We need 40 gears a year to drive the cases of small bevel differentials in a robotic hand.

The differential offers a flat flange, which is z = 0, 21 mm across. A spigot 10.4 mm in diameter stands 7.5 mm out of it, and four M2 threads, 6.5 mm deep, lie on a 16.4 mm circle. A bearing's flange stands at z = 11.5, and nothing that turns with the case may reach it outside the spigot.

The driving gear sits on a parallel axis 25.6 mm away and turns at the same speed. Its teeth will be made to match yours. The printed frame holds the centre distance to about 0.2 mm in regular work, but may let it open by 0.56 mm at a stall.

Regular torque is 0.5 N m, with 1.5 N m at a rare stall. There is no lubrication.

Equal speeds at 25.6 mm centres mean a 25.6 mm pitch circle on both gears. I choose module 0.8 with 32 teeth. The working depth is then 1.6 mm, so a centre error of 0.2 mm costs an eighth of it, and 0.56 mm at a stall still leaves about two thirds.

Acetal runs dry and hobs cleanly from a turned blank, which suits 40 a year. At 6.5 mm width the tooth force of 0.5 / 0.0128 = 39 N gives an estimated 19 MPa at the root, and 57 at stall against a yield of 65. Each tooth is thinned by 0.12 mm for backlash.

The 10.5 mm bore centres on the spigot with 0.05 mm a side, and four 2.2 mm holes take the M2 screws. The root circle is 23.6 mm, so 2.5 mm of material remains between the holes and the teeth. The face is flat. With the pan heads on it, the gear reaches about 8 mm from the flange, which is well clear of the bearing.

The model, in build123d:

```python
"""Case gear."""

import math
from build123d import *

M2_HOLE = 2.2
MODULE = 0.8
TEETH = 32
GEAR_W = 6.5
BACKLASH = 0.12
PRESSURE_ANGLE = 20
CENTRES = MODULE * TEETH
CASE_GEAR_BORE = 10.5
DIFF_BOLTS = 16.4


def polar(r, degrees):
    return r * math.cos(math.radians(degrees)), r * math.sin(math.radians(degrees))


def gear_teeth():
    """Involute teeth, the first on +x."""
    pitch = CENTRES / 2
    base, root, tip = pitch * math.cos(math.radians(PRESSURE_ANGLE)), pitch - 1.25 * MODULE, pitch + MODULE
    involute = lambda r: math.degrees(math.sqrt((r / base) ** 2 - 1) - math.acos(base / r))
    half = lambda r: 90 / TEETH - math.degrees(BACKLASH / 2 / pitch) + involute(pitch) - involute(r)
    with BuildSketch() as teeth:
        with BuildLine():
            for k in range(TEETH):
                at = 360 * k / TEETH
                for s in (-1, 1):
                    Line(polar(root, at + s * half(base)), polar(base, at + s * half(base)))
                    ThreePointArc(*[polar(r, at + s * half(r)) for r in (base, pitch, tip)])
                Line(polar(tip, at - half(tip)), polar(tip, at + half(tip)))
                Line(polar(root, at + half(base)), polar(root, at + 360 / TEETH - half(base)))
        make_face()
    return teeth.sketch


with BuildPart() as part:
    extrude(gear_teeth(), GEAR_W)
    Hole(CASE_GEAR_BORE / 2)
    with PolarLocations(DIFF_BOLTS / 2, 4):
        Hole(M2_HOLE / 2)

result = part.part
```
